One pin joins a forked link to the turret of a foundry manipulator. It turns with the fork. Distances are from the middle of the pin.

- Turret: two hardened bushes of 60 mm bore, from 122 to 174 mm on each side. Each has a grease groove at 160 mm.
- Fork legs: 60 mm bores, from 175 to 205 mm on each side.
- Load: 140 kN on each leg, along the link.
- A stop bar on one leg's outer face has its edge 34.2 mm from the pin's axis, in line with the load. It must keep the pin from turning in the fork.
- A disc with one central M16 screw closes the opposite end.
- Grease is fed from the stop bar's end through an M16 nipple.
- 12 a year; slow swinging, sand, heat.

The pin must resist bending, which is greatest all the way from bush to bush, and wear inside the bushes. Taking the leg's load at 190 and the bush's at 146 mm, the moment is 140 kN × 44 mm = 6.2 kNm, or 290 MPa on a 60 mm shaft. That calls for 42CrMo4, turned, induction-hardened and ground to 59.92.

The shank is 410.5 mm long, half a millimetre more than the fork, so the disc never clamps the legs. An 80 mm head, 12 mm high, bears on the leg. Its flat, 34 mm from the axis, lies against the stop bar. A relief under the head lets the grinding wheel run out.

A 14 mm bore runs right through. The nipple closes one end and the disc's screw the other. From it two 5 mm holes lead to the grooves, a quarter turn round from the flat. That puts them on the neutral axis, where bending does not stress them.

The model, in CadQuery:

```python
"""Fork pin. The head bears on z = 0 and the shank runs down from it; the middle, from which the brief and the feeds measure, lies on z = -205."""

import cadquery as cq

RUNNING = 0.08
SIDE_PLAY = 0.5
TAP_DRILL = {3: 2.5, 4: 3.3, 5: 4.2, 6: 5.0, 8: 6.8, 10: 8.5, 12: 10.2, 14: 12.5, 16: 14.0, 18: 16.5, 20: 17.5, 22: 20.5, 24: 21.0, 33: 31.0, 42: 40.0, 64: 61.0}
GREASE_RING_AT = 10
PIN_HEAD = {80: (105, 16, 16), 60: (80, 12, 16), 40: (56, 10, 12)}  # pin: head diameter, head height, thread of the cap screw
PIN_FLAT = 4
NIPPLE = 16
GREASE_HOLE = 5
RELIEF = (3, 0.5)
CHEEK_IN = 140
CHEEK_T = 30
CHEEK_OUT = CHEEK_IN + CHEEK_T
LEG_IN = CHEEK_OUT + 5
LEG_T = 30


def half_section(*points):
    """(diameter, z) points, upright, to revolve about Z."""
    return cq.Workplane("XZ").polyline([(d / 2, z) for d, z in points]).close()


def relief(d, z):
    """(diameter, z) of a ground round that ends in a relief under the shoulder at z."""
    width, depth = RELIEF
    return [(d, z - width), (round(d) - 2 * depth, z - width), (round(d) - 2 * depth, z)]


def grease_holes(d, *places):
    """They lie on the pin's neutral axis, square to its load."""
    return cq.Workplane("XZ").pushPoints([(0, z) for z in places]).circle(GREASE_HOLE / 2).extrude(d / 2)


FORK_FEEDS = (CHEEK_OUT - GREASE_RING_AT, GREASE_RING_AT - CHEEK_OUT)
d = 60
half_span = LEG_IN + LEG_T
feeds = FORK_FEEDS

(head, high, thread), length = PIN_HEAD[d], 2 * half_span + SIDE_PLAY

pin = half_section(
    (0, -length),
    (d - 3, -length),
    (d - RUNNING, 3 - length),
    *relief(d - RUNNING, 0),
    (head, 0),
    (head, high - 1),
    (head - 2, high),
    (0, high),
).revolve(360, (0, 0, 0), (0, 1, 0))

# flat on the head
pin = pin.cut(
    cq.Workplane("XY")
    .box(head, head, high, centered=(True, True, False))
    .translate((-(d + head) / 2 - PIN_FLAT, 0, 0))
)

# grease nipple and bore from the head, cap screw thread from the far end
pin = (
    pin.faces(">Z").workplane(origin=(0, 0, 0))
    .cboreHole(TAP_DRILL[NIPPLE], NIPPLE, 12)
    .faces("<Z").workplane(origin=(0, 0, 0))
    .hole(thread, 1.5 * thread)
)

pin = pin.cut(grease_holes(d, *[feed - half_span for feed in feeds]))

result = pin
```
